- Carries the elbow of a welding robot from its shoulder.
- Datum: shoulder axis and shoulder reducer's flange face; x forward, z to the elbow, "out" away from the turret.
- Shoulder reducer: 240 pilot, tapped M10 flange on a 265 circle. Peak 3,920 Nm.
- Elbow reducer: parallel axis at z 560, face 3 mm further out, 200 pilot, six M16 62 mm from the axis, a 12 mm locating pin at x −81, z 586. Peak 2,780 Nm.
- A 48 mm cable conduit passes 100 mm out, held at z 228.
- Shoulder stops, up to 95 kN: a 30 mm buffer on one M6 screw at x −87, z 212, 63 out; a striking face 196 mm from the axis, 54° forward of z, 26 out.
- Elbow stop pins, 30 mm, 48 deep, at x 64, z 355 and x −8, z 357: up to 72 kN.
- Folded back, the forearm's rear end dips 45 mm past the datum face near x −72, z 255.
- At the shoulder the turret passes 10 mm inside that face.
- Past that face, and reached only as a shoulder stop gives: the turret's neck pad, which slopes from x 108 at the face to x 121 at 15 mm out, near z 208; its turn dog, 2 mm out, near x 138, z 393; the turn motor's end, 18 mm out, near x −108, z 226.
- Homing pins: 8 mm into the turret at x 157, z −26; 6 mm into the elbow housing at x 0, z 394.
- Splashes; 400 a year.

Both reducers mount from the inner side, so their seats can be bored in one set-up, which keeps the two axes parallel. The part is A356 in the T6 temper, sand cast, because a core can form the conduit's tunnel inside the arm. The tunnel's roof is 10 mm thick and carries the conduit's fixing.

Fifteen M10 screws pass through 63 mm of hub. At 35 kN each, friction holds 15 × 35 kN × 0.15 × 0.1325 m = 10,400 Nm against the 3,920 Nm peak. At the elbow the M16 screws clamp a 27 mm web.

The buffer sits on a 44 mm round seat, and a cast lug forms the forward striking face. Bosses surround the two pin sockets. A scoop in the inner side takes the forearm's rear end, and pockets with ribs between them lighten that side.

The part in build123d (millimetres):

```python
"""Lower arm. The origin is on the shoulder axis, 45 mm from the datum face toward the turret; out is -y."""

import math
from collections import namedtuple
from functools import cache
from build123d import *

SHOULDER_X, SHOULDER_Z = 225, 700
ARM_LENGTH = 560
ROLL_Z = 300                                    # elbow axis to roll axis
TRAVEL = {"turn": (-170, 170), "shoulder": (-90, 150), "elbow": (-150, 85),
          "roll": (-150, 150), "bend": (-135, 135), "twist": (-360, 360)}
STOCK = 3                                       # machining stock on castings
DRAFT = 1.2
LEAD = 0.8                                      # lead-in chamfer of seats and spigots
PITCH = {3: 0.5, 4: 0.7, 5: 0.8, 6: 1, 8: 1.25, 10: 1.5, 12: 1.75, 16: 2, 20: 2.5}
CLEAR = {3: 3.4, 4: 4.5, 5: 5.5, 6: 6.6, 8: 9, 10: 11, 12: 13.5, 16: 17.5}
DRILL_POINT = 140
Holes = namedtuple("Holes", "plane spots d depth kind sink fine", defaults=("drill", None, None))  # kind: drill, ream, tap, tap through; sink: counterbore (d, depth); fine: pitch
Seat = namedtuple("Seat", "plane d depth fit", defaults=(True,))                        # a round recess; a fit is H7 and has a lead-in
Land = namedtuple("Land", "plane outline")                                              # a face from which the stock is taken
Arc = namedtuple("Arc", "start end centre radius")                                      # one corner of an outline; radius < 0 turns clockwise


def up(z, x=0, y=0):
    return Plane((x, y, z), (1, 0, 0), (0, 0, 1))


def down(z, x=0, y=0):
    return Plane((x, y, z), (1, 0, 0), (0, 0, -1))


def near(y, x=0, z=0):
    return Plane((x, y, z), (1, 0, 0), (0, -1, 0))


def far(y, x=0, z=0):
    return Plane((x, y, z), (1, 0, 0), (0, 1, 0))


def front(x, y=0, z=0):
    return Plane((x, y, z), (0, 1, 0), (1, 0, 0))


def polar(r, degrees, x=0, y=0):
    return x + r * math.cos(math.radians(degrees)), y + r * math.sin(math.radians(degrees))


def bolt_circle(pcd, count, first=0):
    return [polar(pcd / 2, first + 360 * k / count) for k in range(count)]


def grid(xs, ys):
    return [(x, y) for x in xs for y in ys]


def outline(*points):
    """A closed outline through corners (x, y) or (x, y, radius)."""
    arcs = []
    for k, point in enumerate(points):
        here, r = Vector(point[:2]), point[2] if len(point) > 2 else 0
        a, b = ((Vector(points[j % len(points)][:2]) - here).normalized() for j in (k - 1, k + 1))
        half = math.acos(max(-1, min(1, a.dot(b)))) / 2
        back, centre = (r / math.tan(half), here + (a + b).normalized() * (r / math.sin(half))) if r else (0, here)
        arcs.append(Arc(here + a * back, here + b * back, centre, -r if a.cross(b).Z > 0 else r))
    return arcs


def box_outline(x0, x1, y0, y1, r=0):
    return outline((x0, y0, r), (x1, y0, r), (x1, y1, r), (x0, y1, r))


def wrap(*circles):
    """The outline of a band laid anticlockwise round circles (x, y, radius); a negative radius is a hollow."""
    ways = []
    for (x0, y0, r0), (x1, y1, r1) in zip(circles, circles[1:] + circles[:1]):
        angle = math.atan2(y1 - y0, x1 - x0) - math.acos((r0 - r1) / math.hypot(x1 - x0, y1 - y0))
        ways.append(Vector(math.cos(angle), math.sin(angle)))
    return [Arc(Vector(x, y) + ways[k - 1] * r, Vector(x, y) + ways[k] * r, Vector(x, y), r) for k, (x, y, r) in enumerate(circles)]


def disc(d, x=0, y=0):
    a, b, centre = Vector(x + d / 2, y), Vector(x - d / 2, y), Vector(x, y)
    return [Arc(a, b, centre, d / 2), Arc(b, a, centre, d / 2)]


def sketch(plane, arcs):
    edges = []
    for arc, following in zip(arcs, arcs[1:] + arcs[:1]):
        if arc.radius:
            edges.append(Edge.make_tangent_arc(arc.start, Vector(0, 0, 1 / arc.radius).cross(arc.start - arc.centre), arc.end))
        if (following.start - arc.end).length > 1e-6:
            edges.append(Edge.make_line(arc.end, following.start))
    return plane * Face(Wire(edges))


def prism(plane, arcs, depth, draft=0, mode=Mode.ADD):
    """Extrudes an outline along the plane's normal, or against it if depth is negative."""
    face, way = sketch(plane, arcs), plane.z_dir * math.copysign(1, depth)
    if draft and face.normal_at().dot(way) < 0:
        face = sketch(plane, [Arc(a.end, a.start, a.centre, -a.radius) for a in reversed(arcs)])
    return extrude(face, abs(depth), dir=way, taper=draft, mode=mode)


def turned(profile, plane=Plane.XY, mode=Mode.ADD):
    """Revolves a half section of (radius, height) or (radius, height, corner radius) about the plane's normal."""
    section = Plane(plane.origin, plane.x_dir, -plane.y_dir)
    return revolve(sketch(section, outline(*profile)), Axis(plane.origin, plane.z_dir), mode=mode)


def boss(plane, d, depth, edge=0, draft=0, mode=Mode.ADD):
    """A round boss whose top lies in the plane."""
    turned([(0, 0), (0, -depth), (d / 2 + depth * math.tan(math.radians(draft)), -depth), (d / 2, 0, edge)], plane, mode)


def round_off(axis, radius, end=-1):
    """Rounds the edges of the outermost face along an axis."""
    fillet(faces().sort_by(axis)[end].outer_wire().edges(), radius)


def thread_pitch(holes):
    return holes.fine or PITCH[holes.d]


def pilot(holes):
    """Diameter and full depth of the drill that starts the holes."""
    if holes.kind.startswith("tap"):
        return round(holes.d - thread_pitch(holes) + 0.01, 1), holes.depth + 3 * thread_pitch(holes)
    return (holes.d - 0.3, holes.depth + 2) if holes.kind == "ream" else (holes.d, holes.depth)


def machine(work):
    """Cuts a table of machined features into the piece that is being built."""
    cuts = []
    for feature in work.values():
        if isinstance(feature, Land):
            cuts.append(prism(feature.plane, feature.outline, STOCK + 1.5, mode=Mode.PRIVATE))
        elif isinstance(feature, Seat):
            r, lead = feature.d / 2, LEAD * feature.fit
            mouth = [(r, -lead), (r + lead, 0), (0, 0)] if lead else [(r, 0), (0, 0)]
            cuts.append(turned([(0, -feature.depth), (r, -feature.depth), *mouth], feature.plane, Mode.PRIVATE))
        else:
            (d, depth), r = pilot(feature), feature.d / 2
            section = [(0, -depth - d / 2 / math.tan(math.radians(DRILL_POINT / 2))), (d / 2, -depth)]
            full = feature.depth + (2 * thread_pitch(feature) if feature.kind == "tap through" else 0)
            section += [(d / 2, -full), (r, -full)] if d < feature.d else []
            if feature.sink:
                section += [(r, -feature.sink[1]), (feature.sink[0] / 2, -feature.sink[1])]
            drill = turned([*section, (section[-1][0], 0.5), (0, 0.5)], mode=Mode.PRIVATE)
            cuts += [feature.plane.location * Pos(x, y) * drill for x, y in feature.spots]
    add(cuts, mode=Mode.SUBTRACT)


Reducer = namedtuple("Reducer", "carrier case flange length pcd screw crank sun o_ring")
RV = Reducer(200, 240, 285, 82, 265, 10, 62, 22, (244, 2))      # size 160, at shoulder and elbow
RV_FLANGE = (30, 55)
TAPPED_CASE = bolt_circle(RV.pcd, 32, -90)      # the shoulder's unit is the kind whose case turns, with a tapped flange
RV_HUB_BOLTS = [TAPPED_CASE[k] for k in (-10, -9, -8, -7, -6, -4, -2, 0, 2, 4, 6, 7, 8, 9, 10)]
RV_CARRIER_BOLTS = [polar(62, side + a) for side in (90, 270) for a in (-36, 0, 36)]
HUB_WASHER = (10.5, 20, 2)
CARRIER_DOWEL = (12, 24)
DOWEL_ANGLE = 108
ZERO_D = 6                                      # each axis is homed with a gauge pin in two reamed holes, one on each side of the joint
NIPPLE_PITCH = 1


def dowel_hole(plane, reducer, turn=0):
    return Holes(plane, [polar(reducer.carrier / 2 - 15, DOWEL_ANGLE + turn)], CARRIER_DOWEL[0], CARRIER_DOWEL[1] / 2 + 1, "ream")


STOP_PIN_D, STOP_PIN_ROOT, STOP_PIN_FREE = 30, 48, 60  # mild steel: it takes up a runaway's 1000 J by bending, and is then renewed
STOP_SLEEVE = (STOP_PIN_D - 0.5, 42, STOP_PIN_FREE)
SHOULDER_FACE_Y = 10
HUMP_TOP = 581
CONDUIT = (36, 48)
CONDUIT_SQUEEZE = 1.5                           # comes off the bores of its clamps
CONDUIT_GRIP = CONDUIT[1] - CONDUIT_SQUEEZE
SHOULDER_DOG_ANGLE = 54
OVERRUN = 0.5                                   # the stops of shoulder and elbow are met so many degrees beyond the range
CUP_HEIGHT = 28
CUP_SEAT_D, CUP_BOLTS = 44, [(0, 0)]            # the seat is as wide as the folded cup
PAD_T = 2
STOP_HEIGHT = CUP_HEIGHT + PAD_T
SHOULDER_ZERO = (157, -26)
LANDING = up(HUMP_TOP, 14, -108)                # where the buffer lands on the turret, in the turret's frame
ARM_BACK, ARM_FACE, ARM_ROOF = -42, -113, -235
HUB_R, HEAD_R = 156, 126
HUB_Y = SHOULDER_FACE_Y - RV_FLANGE[1]
ELBOW_FACE_Y, HEAD_FLOOR, HEAD_RECESS_D = -48, -75, 176
TUNNEL_Y, SADDLE_Z, SADDLE_BOLTS = -225, 228, (-59, 59)
CONDUIT_LIFT, TROUGH_Y = 80, -100               # from the tunnel's roof to the conduit's middle, and the floor under the saddle
BACK_STOP = Plane(Rot(0, OVERRUN - TRAVEL["shoulder"][0], 0) * Pos(-SHOULDER_X, 0, -SHOULDER_Z) * LANDING.location * down(STOP_HEIGHT).location)
ELBOW_ZERO_R = 166
THROAT, KEEL_END = (282, -22, -122), -72
PIN_SEATS = [polar(-THROAT[2] - STOP_SLEEVE[1] / 2, 136, *THROAT[:2]), (KEEL_END - STOP_SLEEVE[1] / 2, 181)]  # in the elbow's frame
FOLDED, OVERHEAD = (Pos(0, 0, ARM_LENGTH) * Rot(0, angle, 0) for angle in (TRAVEL["elbow"][1] + OVERRUN, TRAVEL["elbow"][0] - OVERRUN))
ELBOW_PINS = [far(ARM_BACK, p.X, p.Z) for p in ((end * Pos(x, 0, z)).position for end, (x, z) in zip((FOLDED, OVERHEAD), PIN_SEATS))]
SCOOP = [(0, -95), (44, -95, 100), (94, -80, 34), (108, 5, 300), (109, 90), (0, 90)]  # the rear cover dips in here when the arm reaches over backwards
SCOOP_ANGLE = 4                                 # the scoop lies so far beyond the back pin, which keeps the cover free while that pin bends
CAP_PILOT_D = 54


def elbow_end(side, y):
    return side(y, 0, ARM_LENGTH)


ARM_WORK = {
    "hub face": Land(far(HUB_Y), disc(300)),
    "case seat": Seat(far(HUB_Y), RV.case, 33),
    "carrier seat": Seat(elbow_end(far, ARM_BACK), RV.carrier, ARM_BACK - ELBOW_FACE_Y),
    "dowel hole": dowel_hole(elbow_end(far, ELBOW_FACE_Y), RV, 90),
    "shoulder zero hole": Holes(far(ARM_BACK, *SHOULDER_ZERO), [(0, 0)], 8, 42, "ream"),  # the pin goes in through a bracket thread
    "elbow zero hole": Holes(far(ARM_BACK, 0, ARM_LENGTH - ELBOW_ZERO_R), [(0, 0)], ZERO_D, 12, "ream"),
    "stop threads": Holes(BACK_STOP, CUP_BOLTS, 6, 15, "tap"),
    **{f"{end} pin socket": Seat(pin, STOP_PIN_D, STOP_PIN_ROOT, False) for end, pin in zip(("front", "back"), ELBOW_PINS)},
    "dog relief": Seat(far(ARM_BACK, 170, 392), 160, 10, False),  # keeps the turn dog free while the shoulder's stop gives
    "neck relief": Seat(far(ARM_BACK, 161, 238), 160, 10, False),  # and this one the pad on the turret's neck
    "case holes": Holes(near(ARM_FACE), RV_HUB_BOLTS, CLEAR[10], 69, sink=(HUB_WASHER[1] + 1, 3 + HUB_WASHER[2])),
    "recess floor": Seat(elbow_end(near, HEAD_FLOOR - 12), HEAD_RECESS_D - 8, 12, False),
    "cap seat": Seat(elbow_end(near, HEAD_FLOOR), CAP_PILOT_D, ELBOW_FACE_Y - HEAD_FLOOR),
    "carrier holes": Holes(elbow_end(near, HEAD_FLOOR), [(y, x) for x, y in RV_CARRIER_BOLTS], CLEAR[16], 28),
    "saddle holes": Holes(near(ARM_ROOF), grid(SADDLE_BOLTS, (SADDLE_Z,)), CLEAR[8], 11),
    "nipple thread": Holes(near(ARM_FACE), [(52, -80)], 10, 14, "tap through", fine=NIPPLE_PITCH),
    "plug thread": Holes(near(ARM_FACE), [(-30, 40)], 10, 14, "tap through"),  # behind the conduit
    "bracket threads": Holes(near(ARM_FACE + 9), [(157, -26), (35, -156)], 10, 18, "tap"),
    "head bracket thread": Holes(near(ARM_FACE - 9), [(106, 556)], 10, 28, "tap"),
}


@cache
def arm_skin():
    top = ARM_LENGTH
    with BuildPart() as channel:
        plan = wrap((84, -30, 20), (1090, 235, -1000), (0, top, HEAD_R + 2), (-1090, 235, -1000), (-84, -30, 20))
        prism(near(ARM_BACK), plan, 200, 3)
        crown = outline((-30, -70), (-30, 720), (-88, 720), (-122, 520, 250), (ARM_ROOF, 365, 130), (ARM_ROOF, 115, 90), (-140, 35, 120), (-85, -70))
        prism(front(-150), crown, 300, mode=Mode.INTERSECT)
        fillet([e for e in edges() if e.bounding_box().max.Y < ARM_BACK - 5 and not (e.geom_type == GeomType.LINE and abs(e.center().X) < 1 and e.center().Z > -40)], 9)
    with BuildPart() as hub:
        prism(near(ARM_BACK), wrap((0, 0, HUB_R), (140, 190, -70), (60, 230, 9), (-60, 230, 9), (-140, 190, -70)), ARM_BACK - ARM_FACE, 2)
        round_off(Axis.Y, 6, 0)
    with BuildPart() as skin:
        add(channel.part)
        add(hub.part)
        fillet([e for e in edges(Select.NEW) if e.center().Y < ARM_BACK - 1], 10)
        dog = [polar(r, 90 - SHOULDER_DOG_ANGLE) for r in (120, 216)]
        for arcs, depth in ((outline(dog[0], (*dog[1], 8), (140, 168, 20), (70, 205)), 58),           # shoulder dog
                            (outline((84, 388), (138, 414, 12), (138, 442, 12), (100, 470)), 44),     # elbow dog
                            (outline((130, -56), (172, -40, 12), (172, -4, 12), (130, 12)), 62),
                            (outline((130, 16), (167, 31, 9), (148, 84, 9), (112, 84)), 62),
                            (outline((2, -130), (16, -172, 9), (54, -172, 9), (66, -116)), 62),
                            (outline((96, 530), (134, 548, 12), (132, 584, 12), (90, 604)), 46)):
            with BuildPart(mode=Mode.PRIVATE) as lug:
                prism(near(ARM_BACK), arcs, depth, DRAFT)
                round_off(Axis.Y, 6, 0)
            add(lug.part)
            fillet([e for e in edges(Select.NEW) if e.center().Y < ARM_BACK - 1], 6)
        prism(near(ARM_BACK - 59), outline((116, 164, 5), (151, 126, 5), (128, 108, 5)), -9, 12, Mode.SUBTRACT)  # pocket in the shoulder dog
        prism(BACK_STOP, disc(CUP_SEAT_D), -8)
        prism(BACK_STOP, disc(CUP_SEAT_D + 4), 20, mode=Mode.SUBTRACT)
    return skin.part


@cache
def arm_rooms():
    """The conduit's tunnel with its two mouths, and the hollows of the inner side."""
    top = ARM_LENGTH
    with BuildPart() as tunnel:
        prism(up(105), outline((-73, ARM_FACE - 1, 6), (-69.5, TUNNEL_Y, 2), (69.5, TUNNEL_Y, 2), (73, ARM_FACE - 1, 6)), 235)
        prism(front(-100), outline((-100, 100), (-100, 345), (-208, 345), (TUNNEL_Y - 1, 305), (TUNNEL_Y - 1, 160), (-194, 100)), 200, mode=Mode.INTERSECT)
        prism(far(TUNNEL_Y - 2, 0, SADDLE_Z), box_outline(-14, 14, -9, 9, 5), CONDUIT_LIFT - CONDUIT_GRIP / 2 + 2, 2, Mode.SUBTRACT)  # the saddle draws the conduit against this post
        prism(near(TROUGH_Y), box_outline(-40, 40, 190, 320, 16), 20)
        prism(near(ARM_FACE), wrap((0, 82, 52), (-112, 108, -56), (-120, 20, 30), (-90, -60, 20), (52, -60, 20), (44, -4, 26)), 160)
        prism(near(-100), wrap((-18, 314, 22), (18, 314, 22), (28, 400, 44), (0, top, HEAD_RECESS_D / 2 + 2), (-28, 400, 44)), 173)
        turned([(0, 30), (24, 30), (24, STOCK - HEAD_FLOOR), (HEAD_RECESS_D / 2 - 2, STOCK - HEAD_FLOOR, 2), (HEAD_RECESS_D / 2, 105), (0, 105)], elbow_end(near, 0))
        with BuildPart():
            prism(near(ARM_BACK - 11), wrap((-16, 332, 22), (16, 332, 22), (26, 402, 42), (30, 470, 44), (-30, 470, 44), (-26, 402, 42)), 50)
            prism(near(ARM_BACK), outline((-66, 480), (-64, 425, 16), (0, 404, 110), (64, 425, 16), (66, 480)), 30)  # window, in which the reducer's screws show
            boss(elbow_end(near, -110), RV.carrier + 22, 70, mode=Mode.SUBTRACT)
            front_pin, back_pin = ((pin.origin.X, pin.origin.Z) for pin in ELBOW_PINS)
            for arcs in (disc(52, *front_pin), wrap((*back_pin, 26), (-72, 392, 20), (-60, 310, 20), (-10, 310, 24))):  # bosses of the stop pins
                prism(near(ARM_BACK), arcs, ARM_BACK - TROUGH_Y + 4, mode=Mode.SUBTRACT)
    with BuildPart() as grease_room:
        boss(near(ARM_FACE + 14), RV.case - 2 * STOCK, 100, 4)
    with BuildPart() as pockets:  # ribbed back
        for corners in ([(-60, 166), (60, 166), (0, 222)], [(-60, 290), (0, 236), (60, 290)], [(-76, 168), (-10, 229), (-76, 288)], [(76, 168), (76, 288), (10, 229)]):
            prism(near(ARM_BACK + 1), outline(*[(*c, 8) for c in corners]), 50, 2)
        for x in (-64, 64):
            prism(near(ARM_BACK + 1), disc(28, x, 146), 60, 2)
        prism(near(ARM_BACK + 1), box_outline(-106, -84, 172, 294, 5), 28, 2)  # the turn motor enters here while the buffer gives
        overrun = OVERHEAD * Rot(0, -SCOOP_ANGLE, 0)
        turned(SCOOP, Plane(overrun * front(0, 0, ROLL_Z).location))
        prism(Plane(overrun * far(-88).location), box_outline(-61, 80, -ROLL_Z, -209, 14), 60)  # for the rear cover's pads
        prism(near(ARM_BACK), box_outline(-135, 82, 129, 392, 8), -40)
        prism(near(ARM_BACK + 40), box_outline(-130, 90, 120, 400), 130, mode=Mode.INTERSECT)
    return tunnel.part, grease_room.part, pockets.part


with BuildPart() as arm:
    add(arm_skin())
    add(arm_rooms(), mode=Mode.SUBTRACT)
    machine(ARM_WORK)

result = arm.part
```
